- Under each arm of a drone a signal light must be seen from the ground, from below and from the side. This piece covers it.
- Datum: the light's axis on the housing's lower face; z up.
- Light comes down through a hole that is 14.5 mm wide at that face.
- Cooling ribs start 11 mm from the axis on one side, 10.4 mm at their rounded feet, and reach down to z = −10.5. The housing's edge is about 13 mm away on the other.
- It must keep hose water and pesticide mist out of the hole, to IP55, and stand grit and knocks in transport.
- 80,000 pieces a year.

Light has to leave sideways as well as down, so the lens is a small cup instead of a flat window. It is 11 mm high. Its end lies 0.5 mm below the ribs' tips, where they do not hide it from below.

Clear polycarbonate takes knocks that would crack acrylic. Moulding gives the cup in one shot, with clear faces straight from the tool.

The rim is 20 mm outside and 15 mm inside. That surrounds the 14.5 mm hole with a flat ring 2.5 mm wide, which is glued to the housing and is the seal. It also stays 0.4 mm clear of the ribs' feet. The wall thins from 2.5 to 2 mm, and both faces taper, so the cup leaves cavity and core. A 5 mm outer radius and a 3 mm inner one round the lower edge.

The model, in CadQuery:

```python
"""Lamp lens."""

import cadquery as cq

profile = (
    cq.Sketch()
    .polygon([(7.5, 0), (7, -9), (0, -9), (0, -11), (9, -11), (10, 0), (7.5, 0)])
    .vertices(cq.selectors.NearestToPointSelector((9, -11, 0)))
    .fillet(5)
    .reset()
    .vertices(cq.selectors.NearestToPointSelector((7, -9, 0)))
    .fillet(3)
    .reset()
)

lens = cq.Workplane("XZ").placeSketch(profile).revolve(360, (0, 0, 0), (0, 1, 0))

result = lens
```
